Design a drone's rear right arm, which holds a motor and swings 120° forward to fold. Datum: hinge pin's axis, z 0 at the knuckle's underside, x outward, y ahead, mm.

Below: lug face at z −1.8 with a 6.9 cam seat, and stops at radii 3.5 to 6, from 132 to 168° and opposite. Through it: a 2.94 pin to z 10.8, with a 4 mm screw head. Above: the roof has a 6.85 round socket from z 12.1 up. Inboard, a wall stands 8.4 from the pin.

The 6.7 cam has ears 1.8 wide, 9 over the tips, at 148°. Its top is at z 2.5 and lifts 1.5. Spring: 6.5 across, 6.9 long fitted, 25 to 48 N.

Motor: 15.7 base, three M1.6 on 9, at (68.6, −0.1, 11.8), leaning 3° out, 10° ahead; 1.4 N, 16 N mm; plug 10.4 × 2. A screwed cover closes the underside at z 2.4 from x 8.5. Four leads inside. Yearly: 100,000.

The roof's socket offers a backstop above the knuckle, so I give the arm a 6.6 mm collar, 2.2 mm high, that turns in it. The 3 mm bore on the pin and two dogs running round the cam seat hold the arm at two heights, about 11 mm apart, against 1.4 N × 68.6 mm = 96 N mm of thrust. Their play lets the collar move about 0.06 mm of the 0.12 mm that it has all round, so it carries nothing in flight and touches only in a hard knock.

The dogs span 24° each. Between the lug's stops that leaves exactly the 120° of swing, so they end the travel both ways.

Glass-filled nylon with 1 mm walls keeps it stiff. The body is a nearly level trough, open below, so leads are laid in and the mould needs no slide. The heel is rounded to stay within 8 mm of the pin, clear of the wall.

Chamber and keyways hold spring and cam. Bosses at x 22 and 50 take the cover's screws.

The part in FreeCAD (millimetres):

```python
"""Rear right arm."""

import math
import FreeCAD as App
import Part
from FreeCAD import Vector

BOSS_D = 3.6
PILOT_D = 1.35
LEAD_IN = 0.3  # the chamfer on spigots, pegs and bores
SHUT_OFF = 3.2
ARM_PLUG_W = 10.4
ARM_PLUG_T = 2
KNUCKLE_H = 11.8
LUG_FACE = -1.8
PIN_D = 3
PIN_SEAT = 10.8
PIN_HEAD_D = 4
CAM_D, CAM_T, CAM_FLOOR, NOSE_H, NOSE_LAND, EAR_R, EAR_W, EAR_ANGLE = 7, 1.2, -0.8, 1.7, 3, 4.5, 1.8, 148
VALLEYS, CAM_BIAS, STEEP, STEEP_ARC, GENTLE = 140, 10, 2.5, 26, 1.15  # the ramps rise so many mm a radian: steeply from a valley, then gently to the crest
CAM_Z = CAM_FLOOR + STEEP * math.radians(CAM_BIAS) + NOSE_H
CREST_Z = CAM_FLOOR + STEEP * math.radians(STEEP_ARC) + GENTLE * math.radians(VALLEYS / 2 - NOSE_LAND - STEEP_ARC - 1)
CAM_LIFT, CHAMBER_TOP = CREST_Z + NOSE_H - CAM_Z, 9.4
DOG_R, DOG_PLAY, NOTCH_H, COLLAR_D, COLLAR_H = 6, 0.1, 7, 6.6, 2.2
ARM = dict(
    dog=24, wall=1, droop=0.035, seat=(68.6, -0.1, 11.8), lean=(3, 10), pod=(70.7, -2.5), screws=(22, 50), middle=0,
    seam=((16.2, 7), (10.5, 0.3), (8.4, -7)), skirt=(70.1, -2.5), notch=(136, 5.9, 5),
    plan=[(-6.3, -6.3, 5.9), (59.3, -5.9, 6), (64.3, -13, 10.5), (73, -14.2, 10.5), (83.4, -8.2, 4.5), (82.4, -0.4, 3.6),
          (73.4, 9.4, 9), (65.4, 9.1, 10), (60, 5.6, 8), (14, 6, 30), (-7.9, 8.2, 6.8)])
ARM_EDGE_R = 3
COVER_X = 8.5
COVER_H = 2.4
SEAT_D = 16.8
SEAT_T = 1.3
SEAM_W, SEAM_DEPTH, SKIRT_D = 0.5, 0.45, 19  # the seam at an arm's root; the blend from its motor seat down to its pod
MOTOR_PCD = 9
ORIGIN, UP = Vector(0, 0, 0), Vector(0, 0, 1)


def outline(corners, inset=0, z=0):
    """The wire round an outline of straights and arcs at height z, drawn in by inset."""
    if sum(a[0] * b[1] - b[0] * a[1] for a, b in zip(corners, corners[1:] + corners[:1])) < 0:
        corners = corners[::-1]
    points = [Vector(x, y, z) for x, y, _ in corners]
    bends = []
    for k, point in enumerate(points):
        into = (point - points[k - 1]).normalize()
        out = (points[(k + 1) % len(points)] - point).normalize()
        turn = math.atan2(into.cross(out).z, into.dot(out))
        inward = UP.cross(into + out).normalize()
        corner = point + inward * (inset / math.cos(turn / 2))
        radius = corners[k][2]
        if radius:
            radius = max(radius - math.copysign(1, turn) * inset, 0.3)
        reach = radius * abs(math.tan(turn / 2))
        middle = corner + inward * math.copysign(radius * (1 / math.cos(turn / 2) - 1), turn)
        bends.append((corner - into * reach, middle, corner + out * reach, radius))
    edges = []
    last = bends[-1][2]
    for start, middle, end, radius in bends:
        edges.append(Part.LineSegment(last, start).toShape())
        if radius:
            edges.append(Part.Arc(start, middle, end).toShape())
        last = end
    return Part.Wire(edges)


def oblong(x, y, width, length, radius=0):
    """The corners of a rectangle about x, y."""
    return [(x + i * width / 2, y + j * length / 2, radius) for i, j in ((-1, -1), (1, -1), (1, 1), (-1, 1))]


def prism(corners, z0, z1, draft=0.7, inset=0):
    """An outline drawn from z0 to z1, narrowing by its draft."""
    base = outline(corners, inset, z0)
    if not draft:
        return Part.Face(base).extrude(Vector(0, 0, z1 - z0))
    tip = outline(corners, inset + abs(z1 - z0) * math.tan(math.radians(draft)), z1)
    return Part.makeLoft([base, tip], True, True)


def peg(at, d, z0, z1, draft=0.6):
    """A round boss or core pin, d across at z0 and narrowing toward z1."""
    length, base, way = abs(z1 - z0), Vector(at[0], at[1], z0), Vector(0, 0, math.copysign(1, z1 - z0))
    if not draft:
        return Part.makeCylinder(d / 2, length, base, way)
    return Part.makeCone(d / 2, d / 2 - length * math.tan(math.radians(draft)), length, base, way)


def boss(at, tip, root, d=BOSS_D):
    """A boss d across at its tip, widening toward its root."""
    return peg(at, d + 2 * abs(root - tip) * math.tan(math.radians(0.6)), root, tip)


def lead_in(at, d, mouth, way):
    """The chamfer at the mouth of a hole d across, which runs up (way 1) or down (-1) from there."""
    return peg(at, d + 2 * LEAD_IN, mouth, mouth + way * (LEAD_IN + 0.05), 45)


def pilot(at, mouth, floor):
    """The cored hole for a tapping screw."""
    return peg(at, PILOT_D + 0.04, mouth, floor, 0.55)


def sector(inner, outer, start, angle, z0, z1):
    """A piece of a ring about z, from start through angle."""
    piece = Part.makeCylinder(outer, z1 - z0, Vector(0, 0, z0), UP, angle)
    core = Part.makeCylinder(inner, z1 - z0 + 2, Vector(0, 0, z0 - 1))
    return piece.cut(core).rotated(ORIGIN, UP, start)


def arm_top(x):
    return KNUCKLE_H - ARM["droop"] * max(x - 7, 0)


def frame(origin, normal):
    """The placement of a leaning plane, with its x axis above the arm's."""
    x_dir = Vector(normal.z, 0, -normal.x)
    return App.Placement(origin, App.Rotation(x_dir, normal.cross(x_dir), normal, "ZXY"))


def seat_plane(offset=0):
    """The face on which a motor stands, in its arm's frame."""
    along, across_arm = ARM["lean"]
    normal = Vector(math.tan(math.radians(along)), math.tan(math.radians(across_arm)), 1)
    return frame(Vector(*ARM["seat"]), normal) * App.Placement(Vector(0, 0, offset), App.Rotation())


def across(profile):
    """A side profile (x, z, radius), drawn right through an arm."""
    solid = Part.Face(outline(profile)).extrude(Vector(0, 0, 100))
    return solid.transformed(App.Placement(Vector(0, 50, 0), App.Rotation(Vector(1, 0, 0), 90)).toMatrix())


def below_arm():
    """All under an arm's lower edge."""
    return across([(-50, 0, 0), (COVER_X, 0, 0), (COVER_X, COVER_H, 0), (130, COVER_H, 0), (130, -50, 0), (-50, -50, 0)])


def arm_body(inset=0):
    """An arm's outer body with its motor seat, or a room inset from it; it runs on below the arm's lower edge."""
    droop = ARM["droop"]
    body = prism(ARM["plan"], -4, KNUCKLE_H + 1, 0.7, inset - 0.1)
    body = body.cut(across([(-20, KNUCKLE_H - inset, 0), (7 - inset * droop / 2, KNUCKLE_H - inset, 30 - inset),
                            (110, arm_top(110) - inset, 0), (110, 30, 0), (-20, 30, 0)]))
    roof = [face for face in body.Faces if face.BoundBox.ZMin > 5]
    roof_edges = [edge for face in roof for edge in face.Edges]
    rim_edges = [edge for edge in roof_edges if sum(edge.isSame(other) for other in roof_edges) == 1]
    body = body.makeFillet(ARM_EDGE_R - inset, rim_edges)

    x, y, z = ARM["seat"]
    sink = inset * SEAT_T / ARM["wall"]
    above = Part.makeBox(60, 60, 30, Vector(-30, -30, 0)).transformed(seat_plane(-sink).toMatrix())
    seat = peg((x, y), SEAT_D - 2 * inset, z - 6, z + 4).cut(above)

    foot = frame(Vector(*ARM["skirt"], arm_top(ARM["skirt"][0]) - 1 - inset), Vector(droop, 0, 1))
    rim = seat_plane(-0.3 - sink)
    skirt = Part.makeLoft([
        Part.Wire(Part.makeCircle(SKIRT_D / 2 - inset)).transformed(foot.toMatrix()),
        Part.Wire(Part.makeCircle(SEAT_D / 2 - 0.7 - inset)).transformed(rim.toMatrix())], True, True)
    return body.fuse(seat).fuse(skirt).removeSplitter()


def motor_screws():
    return [(MOTOR_PCD / 2 * math.cos(math.radians(120 * k)), MOTOR_PCD / 2 * math.sin(math.radians(120 * k))) for k in range(3)]


def cover_screws():
    """Where the screws of an arm's cover bear: x, y, z."""
    return [(x, ARM["middle"], round(COVER_H - 0.3, 1)) for x in ARM["screws"]]


def lead_notch():
    """The gap in the knuckle's wall by which the leads leave for the body: so wide, and from so far out."""
    angle, width, start = ARM["notch"]
    return prism(oblong(start + 4.5, 0, 9, width), 0, NOTCH_H, SHUT_OFF).rotated(ORIGIN, UP, angle)


def root_seam(width, depth):
    """The seam across an arm's root, or the rib behind it; it is a groove in one moulding"""
    points = [Vector(x, y, KNUCKLE_H - 4) for x, y in ARM["seam"]]
    circle = Part.Arc(*points).toShape().Curve
    centre, radius = circle.Center, circle.Radius
    inner = [centre + (p - centre) * ((radius - width / 2) / radius) for p in points]
    outer = [centre + (p - centre) * ((radius + width / 2) / radius) for p in points]
    wire = Part.Wire([
        Part.Arc(*inner).toShape(),
        Part.LineSegment(inner[2], outer[2]).toShape(),
        Part.Arc(*outer[::-1]).toShape(),
        Part.LineSegment(outer[0], inner[0]).toShape()])
    return Part.Face(wire).extrude(Vector(0, 0, 5)).cut(arm_body(depth))


def keyways():
    """The slots in which the cam's ears slide, each with a ramp at its mouth that turns the cam up out of its valley as the arm goes on."""
    half, top = EAR_W / 2 + 0.05, CAM_Z + CAM_T + CAM_LIFT + 0.4
    profile = [(half, 0), (half, top), (-half, top), (-half, 1.2), (-half - 0.9, 0), (half, 0)]
    face = Part.Face(Part.makePolygon([Vector(2, y, z) for y, z in profile]))
    slot = face.extrude(Vector(EAR_R + 0.25 - 2, 0, 0))
    # The line of the cam's noses and ears, from the arm; it clears the stop dogs
    return [slot.rotated(ORIGIN, UP, EAR_ANGLE + turn) for turn in (0, 180)]


def right_arm():
    # the barrel for cam and spring, and the cover's bosses
    fittings = peg((0, 0), CAM_D + 2.3, KNUCKLE_H, -1)
    fittings = fittings.fuse([
        prism([(-13, 1.6, 0), (DOG_R + 0.1, 1.6, 0), (DOG_R + 0.1, -10, 0), (-13, -10, 0)], KNUCKLE_H, -1),
        *[boss((x, y), z + 1, KNUCKLE_H) for x, y, z in cover_screws()],
        root_seam(SEAM_W + 2, ARM["wall"] + SEAM_DEPTH)]).removeSplitter()

    part = arm_body().cut(arm_body(ARM["wall"]).cut(fittings))
    part = part.cut(below_arm()).cut(root_seam(SEAM_W, SEAM_DEPTH))
    vent = sector(9.1, 10.1, -112, 26, COVER_H, KNUCKLE_H).translated(Vector(*ARM["pod"], 0))
    part = part.cut(vent)  # a vent in the pod's rear shoulder

    # Stop dogs, which also run on the cam seat as the lower bearing, and the chamber with its keyways
    dogs = [sector(CAM_D / 2, DOG_R, turn - ARM["dog"] / 2, ARM["dog"], LUG_FACE + DOG_PLAY, 0) for turn in (0, 180)]
    # the collar that turns in the top shell
    collar = peg((0, 0), COLLAR_D, KNUCKLE_H - 1, KNUCKLE_H + COLLAR_H)
    collar = collar.makeChamfer(LEAD_IN, [e for e in collar.Edges if e.BoundBox.ZMin > KNUCKLE_H + COLLAR_H - 0.1])
    part = part.fuse(dogs).fuse(collar).removeSplitter()
    part = part.cut([peg((0, 0), CAM_D, 0, CHAMBER_TOP, 0.5), lead_in((0, 0), CAM_D, LUG_FACE + DOG_PLAY, 1), *keyways(), lead_notch()])
    part = part.cut([peg((0, 0), PIN_D, CHAMBER_TOP, PIN_SEAT, 0), lead_in((0, 0), PIN_D, CHAMBER_TOP, 1)])

    # The screw's head bears on the heel's side only, so that the spring takes up the bearings' play the way that thrust does
    pocket = peg((0, 0), PIN_HEAD_D + 0.5, PIN_SEAT - 0.15, KNUCKLE_H + COLLAR_H, 0)
    part = part.cut(pocket.cut(prism(oblong(-3, 0, 4.8, 6), PIN_SEAT - 1, PIN_SEAT, 0)))

    # Holes for the cover's screws and the motor's screws, shaft and leads, all cored along z
    part = part.cut([pilot((x, y), z + 1, z + 5.6) for x, y, z in cover_screws()])
    for at, d in (*((at, 2) for at in motor_screws()), ((0, 0), 4.4)):
        x, y, z = seat_plane().multVec(Vector(*at, -SEAT_T / 2))
        part = part.cut(peg((x, y), d, z - 1.5, z + 1.5, 0))
    part = part.cut(prism(oblong(x + 3 - ARM_PLUG_W / 2, y, ARM_PLUG_W + 0.2, ARM_PLUG_T + 0.5, 0.5), z - 3, z + 2.5, 0))  # passes the motor's plug
    return part.removeSplitter()


result = right_arm()
Part.show(result)
```
